On a folding crop-spraying drone, this piece joins an arm's hinge to the hub. Datum: the hinge pin's axis; "inboard" is toward the hub.
- Two hub plates: inner faces 4.5 and 49.5 mm above the axis. Each has M3 clearance holes 20 and 45 inboard, 14.5 either side. The lower plate ends 14.5 inboard.
- Walls between the plates leave 38.4 of width.
- The arm's hinge is 24 wide over its bushes. Its 5 mm pin has an 8 mm head that slides in one side.
- The arm swings from 8° above level to 84° below. Its root stops 6 from the axis, up to 49 above it when spread; folded, it stops on the same plane, 12 below.
- A latch's upright M5 screw enters from above, 22 inboard, with 9.5 of thread.
- Leads with a 15.6 x 8.2 plug pass 31 above the axis.
- Moments: 60 N m lifting, 50 N m down through the latch.
- Spray chemicals. 1,200 a year.

Lift presses the arm's root against this piece: 60 N m over about 45 mm is 1.3 kN. So it needs a solid face high above the pin, tilted 8° with the arm. The same face runs 13 mm below the axis to stop the folded arm.

I mill it from 6061-T6 and anodise it. The profile and both pin holes are cut from one side, so the holes line up. That cut leaves the cutter's radius in the nose's step and at the ears' roots, so I finish these corners square from below and from the front. The ears stand 24.3 apart, 0.3 more than the hinge, so that it slips in; the pin's head then draws it against one ear and leaves no play. Their 6 mm radius leaves 2 mm round the 8 mm bore.

A 22 x 26 window passes the plug, and its mouth is chamfered to spare the leads. Above it, 11 mm of metal holds the M5 thread on the arm's side. On the hub's side, the corner of the pocket through the cheeks breaks into the thread 8.3 mm down. So 8.3 of the screw's 9.5 mm bite all round: 1.7 diameters, which is enough in this alloy. A step at the nose locates the fork on the lower plate's edge.

Eight blind M3 threads take the plates. An 18 x 33 pocket through the cheeks saves weight and leaves 2 mm beside these threads. Inner corners of 5.5 and 6.5 mm suit a stout cutter.

The part in FreeCAD (millimetres):

```python
"""Fork."""

import math
import FreeCAD as App
import Part
from FreeCAD import Vector

M3_TAP = 2.5
M3_DEEP, M3_DRILLED = 10, 12  # blind threads and their drilled holes
BELLY, PLATE_T, HUB_GAP = 562, 1.5, 45
HUB_FLOOR = BELLY + PLATE_T
HUB_ROOF = HUB_FLOOR + HUB_GAP
LOBE_TIP = 210.5
HINGE_R = 225
HINGE_Z = 559
DIHEDRAL = 8
FORK_W, FORK_BACK, FORK_NOSE, FORK_CHIN = 38, 175, LOBE_TIP + 0.05, 13  # the nose's step locates the fork on the lower plate's edge
FORK_SCREW_R, FORK_SCREW_SPAN = (180, 205), 29
FORK_WINDOW, FORK_WINDOW_UP, FORK_WINDOW_R, FORK_WINDOW_EDGE = (22, 26), 28, 6.5, 1
FORK_POCKET, FORK_POCKET_R = (18, 33), 5.5  # through the cheeks
FORK_SLOT, FORK_SLOT_END = 18, 196  # between the rear screws, from plate to plate
LUG_R = 6
PIN_D = 5
EAR_PLAY = 0.3
EAR_LEAD = 0.8
BUSH_FLANGE = (11, 1)
PIN_HEAD = (8, 11.5)
KEEL_W = 22
KEEL_HALF = KEEL_W / 2 + BUSH_FLANGE[1]
EAR_FACES = (-KEEL_HALF - EAR_PLAY, KEEL_HALF)  # the pin's head draws the arm's hinge against the second
LATCH_R = 203
LATCH_THREAD = (5, 0.8, 9.5)
FORK_SCREWS = [(r, side * FORK_SCREW_SPAN / 2) for r in FORK_SCREW_R for side in (1, -1)]


def turned(*profile):
    """A body of revolution about z through the points (radius, height)."""
    points = [Vector(r, 0, z) for r, z in profile]
    face = Part.Face(Part.makePolygon(points + points[:1]))
    return face.revolve(Vector(0, 0, 0), Vector(0, 0, 1), 360)


def tapped(depth=M3_DEEP, drilled=M3_DRILLED):
    """The room of a blind M3 hole, down from z = 0."""
    cone = M3_TAP / 2 / math.tan(math.radians(70))
    return turned((0, 0), (0, -drilled - cone), (M3_TAP / 2, -drilled), (M3_TAP / 2, -depth), (1.5, -depth), (1.5, 0))


def rounded(size, radius, x=0, y=0):
    u, v = size[0] / 2 - radius, size[1] / 2 - radius
    corners = [(u, v, 0), (-u, v, 90), (-u, -v, 180), (u, -v, 270)]
    arcs = [Part.makeCircle(radius, Vector(x + cx, y + cy, 0), Vector(0, 0, 1), start, start + 90) for cx, cy, start in corners]
    edges = []
    for arc, following in zip(arcs, arcs[1:] + arcs[:1]):
        edges += [arc, Part.makeLine(arc.Vertexes[-1].Point, following.Vertexes[0].Point)]
    return Part.Face(Part.Wire(edges))


FORK_LOW, FORK_TOP = HUB_FLOOR - HINGE_Z, HUB_ROOF - HINGE_Z
FORK_HOLES = [(r - HINGE_R, t) for r, t in FORK_SCREWS]
FORK_POCKET_AT = (sum(FORK_SCREW_R) / 2 - HINGE_R, (FORK_LOW + FORK_TOP) / 2)


def fork_profile():
    """The fork from the side: the block between the plates, its nose and the round ear."""
    tilt = App.Rotation(Vector(0, 0, 1), DIHEDRAL)
    along_arm = lambda u, w: tilt.multVec(Vector(u, w, 0))
    chin = along_arm(-LUG_R, -FORK_CHIN)
    brow = -LUG_R / math.cos(math.radians(DIHEDRAL)) - FORK_TOP * math.tan(math.radians(DIHEDRAL))
    back, nose = FORK_BACK - HINGE_R, FORK_NOSE - HINGE_R
    outline = Part.makePolygon([
        along_arm(0, LUG_R), along_arm(-LUG_R, LUG_R), Vector(brow, FORK_TOP, 0), Vector(back, FORK_TOP, 0),
        Vector(back, FORK_LOW, 0), Vector(nose, FORK_LOW, 0), Vector(nose, chin.y, 0), chin,
        along_arm(-LUG_R, -LUG_R), along_arm(0, -LUG_R)])
    ear = Part.Arc(along_arm(0, -LUG_R), along_arm(LUG_R, 0), along_arm(0, LUG_R)).toShape()
    return Part.Face(Part.Wire(outline.Edges + [ear]))


def fork_slot():
    length = 2 * (FORK_SLOT_END - FORK_BACK)
    return rounded((length, FORK_SLOT), FORK_POCKET_R, FORK_BACK - HINGE_R)


along_arm = App.Placement(Vector(0, 0, 0), App.Rotation(Vector(0, 1, 0), -DIHEDRAL))
face = along_arm * App.Placement(Vector(-LUG_R, 0, 0), App.Rotation(Vector(1, 1, 1), 120))
near, far = EAR_FACES

# the block, drawn flat and stood up
across = Vector(0, 0, FORK_W)
part = fork_profile().extrude(across)
part = part.cut(Part.makeCylinder(PIN_D / 2, FORK_W))
part = part.cut(rounded(FORK_POCKET, FORK_POCKET_R, *FORK_POCKET_AT).extrude(across))
part.Placement = App.Placement(Vector(0, FORK_W / 2, 0), App.Rotation(Vector(1, 0, 0), 90))

# the gap between the ears
gap_points = [Vector(u, v, -1.5 * LUG_R) for u, v in (
    (-LUG_R, near), (LUG_R - EAR_LEAD, near), (LUG_R + EAR_LEAD, near - 2 * EAR_LEAD), (LUG_R + EAR_LEAD, far + 2 * EAR_LEAD),
    (LUG_R - EAR_LEAD, far), (-LUG_R, far))]
gap = Part.Face(Part.makePolygon(gap_points + gap_points[:1])).extrude(Vector(0, 0, 3 * LUG_R))
gap.Placement = along_arm
part = part.cut(gap)
part = part.cut(Part.makeCylinder(PIN_HEAD[0] / 2, FORK_W, Vector(0, 0, 0), Vector(0, -1, 0)))

# the window and its bevelled edge
window = rounded(FORK_WINDOW, FORK_WINDOW_R, 0, FORK_WINDOW_UP)
mouth = rounded([s + 2 * FORK_WINDOW_EDGE for s in FORK_WINDOW], FORK_WINDOW_R + FORK_WINDOW_EDGE, 0, FORK_WINDOW_UP)
throat = window.translated(Vector(0, 0, -FORK_WINDOW_EDGE))
bevel = Part.makeLoft([mouth.OuterWire, throat.OuterWire], True, True)
bevel.Placement = face
tunnel = window.extrude(Vector(0, 0, FORK_BACK - HINGE_R - 5))
tunnel.Placement = face
part = part.cut(tunnel).cut(bevel)

part = part.cut(fork_slot().extrude(Vector(0, 0, FORK_TOP)))
for x, y in FORK_HOLES:
    part = part.cut(tapped().translated(Vector(x, y, FORK_TOP)))
    part = part.cut(tapped().rotated(Vector(0, 0, 0), Vector(1, 0, 0), 180).translated(Vector(x, y, FORK_LOW)))
part = part.cut(Part.makeCylinder(LATCH_THREAD[0] / 2, 15, Vector(LATCH_R - HINGE_R, 0, FORK_TOP - 15)))

result = part.removeSplitter()
Part.show(result)
```
